Inside the wrist of a small arm, a row of thin cables leaves the centre of a wall, turns, and goes out sideways. The row has to be tied down there, so that the joint's twisting never reaches the next plug. The same part gives the housing's cap something to be screwed to.

Datum: the wall's face, on its axis. The room is a 39 mm bore. Two M2 threads lie 15 mm either side of the axis. Four screw heads, 2.5 mm high, stand within 10 mm of the axis and need access. The cap's underside is 28 mm above the wall and takes a central M3 screw.

The row is 6.4 mm wide and 1.3 mm thick. It leaves square to the line of the M2 threads, 10 mm above the wall. The tie is 1.8 mm wide and sits 7.5 mm from the axis. Forces are a few newtons. Five a year.

An arch with a hanging tongue has undercuts from every side, so it is powder-printed in PA12, which also cannot short a chafed core.

The arch is 7 mm wide. Its legs are 2.6 mm thick and stand 20 mm apart inside, clear of the four screw heads. Feet 3.4 mm thick reach out to the M2 threads and stay within a radius of 17.8 mm in the 19.5 mm room. At the top, 28 mm up, a boss of 8.4 mm holds an M3 heat-set insert 4 mm long.

From the top a hanger comes down beside the axis to a tongue, 6.4 mm wide like the row and 1.6 mm thick. The cables lie flat against it at 10 mm height. An 8 mm wide lip at its end keeps the tie from slipping off.

CAD program (CadQuery, mm):

```python
"""Wrist bridge."""

import cadquery as cq

SEAM = 0.5
TIE_Y = 7.5
TIE_W = 1.8
ROW_W = 6.4
ROW_T = 1.3
TONGUE_T, TONGUE_ROOT, TONGUE_END, TONGUE_LIP = 1.6, 4.5, 3, (8, 1.2)  # what the row is tied to: thickness, reach before and behind the tie, and the lip
WRIST_TEE_LENGTH = 41
CAP_T = 2.5
LINK_WALL = 3
ACTUATOR_L = 37
ACTUATOR_OUT = 3
ACTUATOR_SUNK, SMALL_SPAN = 32, 30
CLEAR = {2: 2.4}
INSERT_M3 = (4, 4)
BRIDGE_W, BRIDGE_T = 7, 3.4
WRIST_ROW = WRIST_TEE_LENGTH / 2  # height of the row of cores over the seam of the housing


def tongue():
    """The row of cores runs along y through the origin, where it is tied up against this."""
    root = cq.Workplane("XY", origin=(0, (TONGUE_END - TONGUE_ROOT) / 2, ROW_T / 2)).box(
        ROW_W, TONGUE_ROOT + TONGUE_END, TONGUE_T, centered=(True, True, False)
    )
    lip = cq.Workplane("XY", origin=(0, TONGUE_END - TONGUE_LIP[1] / 2, ROW_T / 2)).box(
        *TONGUE_LIP, TONGUE_T, centered=(True, True, False)
    )
    return root.union(lip).edges("|X and <Z and >Y").fillet(0.6)


def bridge(span, height, row):
    """Stands over the board or the wall, takes the cap's screw, and holds the cores on its tongues"""
    a = span / 2
    half = [(a + 2.4, 0), (a + 2.4, BRIDGE_T), (a - 2.4, BRIDGE_T), (a - 2.4, height)]
    inner = [(a - 5, height - BRIDGE_T), (a - 5, 0)]
    points = half + [(-x, z) for x, z in reversed(half)] + [(-x, z) for x, z in reversed(inner)] + inner
    piece = cq.Workplane("XZ").polyline(points).close().extrude(BRIDGE_W / 2, both=True)

    top = cq.Workplane("XY", origin=(0, 0, height))
    piece = piece.union(top.circle(4.2).extrude(-INSERT_M3[1]))
    piece = piece.union(tongue().translate((0, TIE_Y, row)))

    # hanger
    hanger = cq.Workplane("XY", origin=(0, TIE_Y - TONGUE_ROOT, row + ROW_T / 2)).box(
        ROW_W, TONGUE_ROOT - TIE_W, height - row - ROW_T / 2, centered=(True, False, False)
    )
    piece = piece.union(hanger)

    screws = cq.Workplane("XY").pushPoints([(-a, 0), (a, 0)]).circle(CLEAR[2] / 2).extrude(BRIDGE_T)
    pocket = top.circle(INSERT_M3[0] / 2).extrude(-INSERT_M3[1])
    return piece.cut(screws).cut(pocket)


deep = ACTUATOR_L + ACTUATOR_OUT - ACTUATOR_SUNK - SEAM
floor = deep + LINK_WALL

result = bridge(SMALL_SPAN, WRIST_TEE_LENGTH - CAP_T - floor, WRIST_ROW - floor)
```
